The plastic cap on a robot joint has to keep out dust and splashes to IP54. It comes off for repairs and goes back on.

- The housing is a cylinder, 124 mm outside and 116 mm inside, cut off by a plane tilted 15°. Its rim is therefore oval, 128.4 × 124 mm outside.
- Fixed stops hold the cap's edge 2.1 mm from this rim all round, measured along the cylinder's axis.
- Eight lugs of the cap reach down inside the rim, up to 57.85 mm from the cylinder's axis. The seal must not foul them.
- The seal should stay on the housing when the cap is lifted, and not show outside.
- Four M3 screws close the cap, so the seal must yield to a light force.
- Both surfaces are unmachined or painted.
- 1,500 a year.

Light closing force and uneven surfaces call for soft foam. It is cut flat from 3 mm self-adhesive sheet on a steel-rule die, and the adhesive keeps it on the housing. Square to the slanted rims, the gap is 2.1 × cos 15° = 2.03 mm, so the foam is squeezed by 32%.

The rim is an oval, but I draw the ring as two half rounds joined by 4 mm straights, which are simple to bend a steel rule to. Outside it measures 127.4 × 123.4 mm, so the edge that is stuck down lies within half a millimetre of the rim's, and nowhere more than 0.2 mm outside it.

The ring is 3 mm wide, on a 4 mm wall. Where it is stuck down, its inner edge stays at least 0.6 mm back from the bore.

It needs that distance for two lugs, those 22.5° to either side of the rim's highest point. The foam stands square to the slanted rim, so there it leans inward by 0.7 mm over its 3 mm height. A ring 3.5 mm wide, with an inner radius of 58.2 mm, would overlap them by about 0.3 mm; the inner radius of 58.7 mm leaves them at least 0.15 mm clear.

Toward the rim's lowest point the foam leans outward instead. Its top comes up to 0.6 mm outside the housing there, about flush with the cap's edge, which also stands out from the housing.

The part in OpenSCAD (millimetres):

```openscad
// Large cap gasket.

$fn = 360;

RIM_SLANT = 15;
GASKET_FREE = 3;  // all foam rings

r = 62;  // barrel
wall = 4;

// the foam leans toward the cap's lugs at the rim's high side
outer = r - 0.3;
inner = r - wall + 0.7;
gasket_stretch = round(10 * (2 * r * (1 / cos(RIM_SLANT) - 1) - 0.4)) / 10;

module slot(length, radius) {
    hull()
        for (x = [-length / 2, length / 2])
            translate([x, 0])
                circle(radius);
}

linear_extrude(GASKET_FREE)
    difference() {
        slot(gasket_stretch, outer);
        slot(gasket_stretch, inner);
    }
```
